The mobile base needs a floor to tie its welded frame together and carry 19 kg of battery and 4 kg of electrics. Origin at the base's centre on the ground, x forward, mm.

- Ground clearance: at least 30.
- Frame walls: y = ±190 to ±194. Bulkheads: x = ±440.
- Casters swivel at (±385, ±290) and sweep a radius of 87.
- Drive wheels Ø200 × 50 at (0, ±290), each on a rocking plate at y = ±236 to ±246.
- Skirts: inner faces at x = ±518, y = ±408; M4 screws at z = 57, on the ends at y = ±268, on the sides at x = ±120, ±182.
- M4 for the electrics: (−81, 0), (−269, 0), (−293, 0), (−411, 0), (76, 0), (124, 0), (−81, ±112), (−219, ±112), (−308, −105), (−396, −105), (−269, 105), (−411, 105), (−239, −112), (−287, −112).
- Charging contacts below (−487, ±181), M5 at ±18 in y.

One sheet can be floor, skirt mount and welding base at once. It is 4 mm S235, laser-cut and bent, which welds to the frame and is thick enough to tap M4 directly. Its underside lies 36 mm above the ground.

- The four corners are cut away round the casters. The edges stand 91 and 93 mm from the swivel axes, against a sweep of 87.
- Two windows, 212 × 102 mm, pass the drive wheels and their rocking plates, with 8 mm beside the plate. Three further openings are cut in the middle and behind the wheels.
- Eight tabs fold up to the skirts' inner faces and carry their twelve M4 threads. The skirts need no brackets, and cutting and bending alone set their position.
- The charging contacts hang below, held by screws that pass down through clearance holes, with a Ø10 hole for each lead.

The cut edges are broken on both sides, because hands reach under here. The part is coated with the finished frame.

CAD program (FreeCAD, mm):

```python
"""Floor."""

import math
import FreeCAD as App
import Part
from FreeCAD import Vector

CLEAR = {3: 3.4, 4: 4.5, 5: 5.5, 6: 6.6, 8: 9.0, 10: 11.0, 12: 13.0}
BASE_L = 1040
BASE_W = 820
SKIN = 2
SKIRT_SCREW_Z, END_SCREW_Y, SIDE_SCREW_X = 57, 268, (120, 182)
PLATE = 4
FLOOR_Z = 36
WALL_Y = 194
WHEEL_D = 200
WHEEL_W = 50
TRACK = 580
CASTER_X = 385
CASTER_D = 100
TRAIL = 35
CONTACT_X = -487
CONTACT_Y = 181
UNITS = {"Base computer": ([(-175, 0)], (170, 130, 60)), "Wheel driver": ([(-150, -112), (-150, 112)], (120, 60, 76)),
         "Safety controller": ([(-352, 0)], (100, 90, 100)), "Contactor": ([(-352, -105)], (70, 56, 70)), "Converter": ([(-340, 105)], (124, 70, 40)),
         "Power distributor": ([(-263, -112)], (30, 70, 44)), "Fuse block": ([(100, 0)], (30, 76, 44))}
EAR = 18
CONTACT_HOLE = 10


def outline(points):
    """A face in XY through corners (u, v) or (u, v, radius)."""
    ends = []
    for before, corner, after in zip([points[-1], *points], points, [*points[1:], points[0]]):
        here = Vector(*corner[:2])
        if len(corner) == 2:
            ends.append((here, None, here))
            continue
        a, b = (Vector(*before[:2]) - here).normalize(), (Vector(*after[:2]) - here).normalize()
        half = a.getAngle(b) / 2
        reach = corner[2] / math.tan(half)
        middle = here + (a + b).normalize() * (corner[2] * (1 / math.sin(half) - 1))
        ends.append((here + a * reach, middle, here + b * reach))
    edges = []
    for (start, middle, end), following in zip(ends, [*ends[1:], ends[0]]):
        if middle is not None:
            edges.append(Part.Arc(start, middle, end).toShape())
        if (following[0] - end).Length > 1e-6:
            edges.append(Part.LineSegment(end, following[0]).toShape())
    return Part.Face(Part.Wire(edges))


def opening(x, y, length, width, radius):
    """A rounded rectangle through the floor, centred on (x, y)."""
    u, v = length / 2, width / 2
    face = outline([(x - u, y - v, radius), (x + u, y - v, radius), (x + u, y + v, radius), (x - u, y + v, radius)])
    face.translate(Vector(0, 0, FLOOR_Z))
    return face.extrude(Vector(0, 0, PLATE))


def tab(reach, width):
    """A tab bent up from the floor, with its outer face at x = reach."""
    top = SKIRT_SCREW_Z + 10
    section = outline([(reach - 16, FLOOR_Z), (reach, FLOOR_Z, 2 * PLATE), (reach, top),
                       (reach - PLATE, top), (reach - PLATE, FLOOR_Z + PLATE, PLATE), (reach - 16, FLOOR_Z + PLATE)])
    section.translate(Vector(0, 0, -width / 2))
    bent = section.extrude(Vector(0, 0, width))
    return bent.rotated(Vector(0, 0, 0), Vector(1, 0, 0), 90)


def hole(d, depth, at, way=Vector(0, 0, -1)):
    return Part.makeCylinder(d / 2, depth, Vector(*at), way)


FLOOR_TOP = FLOOR_Z + PLATE
SKIRT_X, SKIRT_Y = BASE_L / 2 - SKIN, BASE_W / 2 - SKIN


def ears_of(x, y, size):
    """Where the screws of a bought unit stand."""
    across = (-size[1] / 2 + 30, size[1] / 2 - 30) if size[1] > 150 else (0,)
    return [(x + s * (size[0] + EAR) / 2, y + v) for s in (-1, 1) for v in across]


def skirt_screws():
    """On the skirts' outer faces, with the way in: front, rear, left, right."""
    ends = [((s * BASE_L / 2, y, SKIRT_SCREW_Z), Vector(-s, 0, 0)) for s in (1, -1) for y in (-END_SCREW_Y, END_SCREW_Y)]
    return ends + [((t * x, s * BASE_W / 2, SKIRT_SCREW_Z), Vector(0, -s, 0)) for s in (1, -1) for t in (1, -1) for x in SIDE_SCREW_X]


CONTACT_SCREWS = [(CONTACT_X, s * CONTACT_Y + v) for s in (-1, 1) for v in (-18, 18)]

x, y, well = SKIRT_X - 16, SKIRT_Y - 16, CASTER_D / 2 + TRAIL + 8
corner = [(x, END_SCREW_Y + 15), (CASTER_X + well, END_SCREW_Y + 15, 4), (CASTER_X + well, WALL_Y + 5, 30), (CASTER_X - well, WALL_Y + 5, 30), (CASTER_X - well, y, 10)]
half = corner + [(-p[0], *p[1:]) for p in corner[::-1]]
floor = outline(half + [(-p[0], -p[1], *p[2:]) for p in half])
floor.translate(Vector(0, 0, FLOOR_Z))
part = floor.extrude(Vector(0, 0, PLATE))

# tabs for the skirts
end_tab, side_tab = tab(SKIRT_X, 30), tab(SKIRT_Y, 92)
tabs = []
for s in (-1, 1):
    for t in (-1, 1):
        end = end_tab.rotated(Vector(0, 0, 0), Vector(0, 0, 1), 0 if s > 0 else 180)
        tabs.append(end.translated(Vector(0, t * END_SCREW_Y, 0)))
        side = side_tab.rotated(Vector(0, 0, 0), Vector(0, 0, 1), s * 90)
        tabs.append(side.translated(Vector(t * sum(SIDE_SCREW_X) / 2, 0, 0)))
part = part.multiFuse(tabs).removeSplitter()

cuts = [opening(0, s * (TRACK / 2 - 11), WHEEL_D + 12, WHEEL_W + 52, 10) for s in (-1, 1)]  # for the wheel and the bogie plate
cuts += [opening(-200, s * TRACK / 2, 110, 120, 20) for s in (-1, 1)]
cuts.append(opening(0, 0, 110, 280, 20))
cuts += [hole(4, PLATE, (*at, FLOOR_TOP)) for places, size in UNITS.values() for p in places for at in ears_of(*p, size)]
cuts += [hole(CLEAR[5], PLATE, (*at, FLOOR_TOP)) for at in CONTACT_SCREWS]
cuts += [hole(CONTACT_HOLE, PLATE, (CONTACT_X, s * CONTACT_Y, FLOOR_TOP)) for s in (-1, 1)]
cuts += [hole(4, SKIN + PLATE, at, way) for at, way in skirt_screws()]

result = part.cut(cuts).removeSplitter()
Part.show(result)
```
